Design the stub axle for a sewer crawler's front wheel. A chain drives it inside the body, and the wheel hangs outside. Stations run outward from the crawler's middle plane:

- body wall at 32, nothing beyond it
- sprocket 37.7 to 48, bore 15, 5 mm keyway; its chain pulls at 39, on a 20.5 mm radius
- 6002 bearings 48 to 57 and 70 to 79, with a loose 13 mm spacer between
- two lip seals for an 18 mm shaft, 79.5 to 91.6
- wheel hub 93 to 112, bore 15, 5 mm keyway; the wheel's mid-plane is at 162

Sprocket, spacer and inner rings must be held endwise as one stack, and the hub must come off from outside. Worst torque is 26 N·m, when this wheel alone grips; worst wheel load is 120 N. Grit and sewage reach the outer seal. 300 a year.

The seals decide the material. Grit under a lip cuts a soft shaft, so I use stainless 420: turned and milled with stock left on, hardened, then ground on the two bearing seats and the 18 mm land.

The step at 79 is the stop for the outer bearing. An E-clip groove just inboard of 37.7 closes the stack against it. The land ends at 93 as the hub's shoulder. The shaft stops at 111.5, half a millimetre short of the hub, so a washer and an M6 screw in the shaft's end clamp the hub and not the shaft.

Two 5 mm key seats, 3 deep, carry the torque. They leave about a 12 mm core: 16 × 26,000 / (π × 12³) = 77 N/mm² in shear, and about 82 where the M6 thread runs down it. Inside the body, bending stress is worst under the inner bearing, where the chain's 1,270 N acts on 11 mm: 14 N·m, about 84 N/mm² on that core. Outside the ground seats the shaft is 14.96 mm, so that sprocket and hub slide on.

The part in CadQuery (millimetres):

```python
"""Front axle."""

import cadquery as cq

PITCH = 1
SPROCKET_X = 37.7
CARRIER_X = 48
AXLE_BEARINGS = (48, 70)
HUB_X = 93
HUB_END = 112
AXLE_THREAD = 15.5
HUB_KEY = (94.5, 16, 5)
FRONT_KEY = (35.4, 15, 5)


def key_seat(key, r):
    """The round-ended seat of a parallel key on the +x side of a shaft."""
    start, length, width = key
    seat = cq.Sketch().rect(width, length).vertices().fillet(width / 2 - 0.001)
    return (
        cq.Workplane("YZ", origin=(r - 0.6 * width, 0, start + length / 2))
        .placeSketch(seat)
        .extrude(0.6 * width + 2)
    )


AXLE_SHOULDER = AXLE_BEARINGS[1] + 9


def axle_blank(held):
    """A stub axle whose E-clip lies just inboard of the given station."""
    start, relief, seat, land = held - 3.5, AXLE_SHOULDER - 1.2, 7.5, 9
    end = HUB_END - 0.5
    return (
        cq.Workplane("XZ")
        .polyline([
            (0, start), (7.48 - 0.5, start), (7.48, start + 0.5),
            (7.48, held - 1.4), (6, held - 1.4), (6, held - 0.05), (7.48, held - 0.05),
            (7.48, CARRIER_X), (seat, CARRIER_X + 0.5), (seat, relief),
            (7.3, relief), (7.3, AXLE_SHOULDER),
            (land - 0.5, AXLE_SHOULDER), (land, AXLE_SHOULDER + 0.5),
            (land, HUB_X - 0.4), (land - 0.4, HUB_X),
            (7.48, HUB_X), (7.48, end - 0.5), (7.48 - 0.5, end), (0, end),
        ])
        .close()
        .revolve(360, (0, 0, 0), (0, 1, 0))
    )


shaft = (
    axle_blank(SPROCKET_X)
    .cut(key_seat(FRONT_KEY, 7.5))
    .cut(key_seat(HUB_KEY, 7.5))
)

# Blind tapped hole; the tap drill goes two pitches further.
result = (
    shaft.faces(">Z")
    .workplane(origin=(0, 0, 0))
    .cboreHole(6 - PITCH, 6, AXLE_THREAD, AXLE_THREAD + 2 * PITCH)
)
```
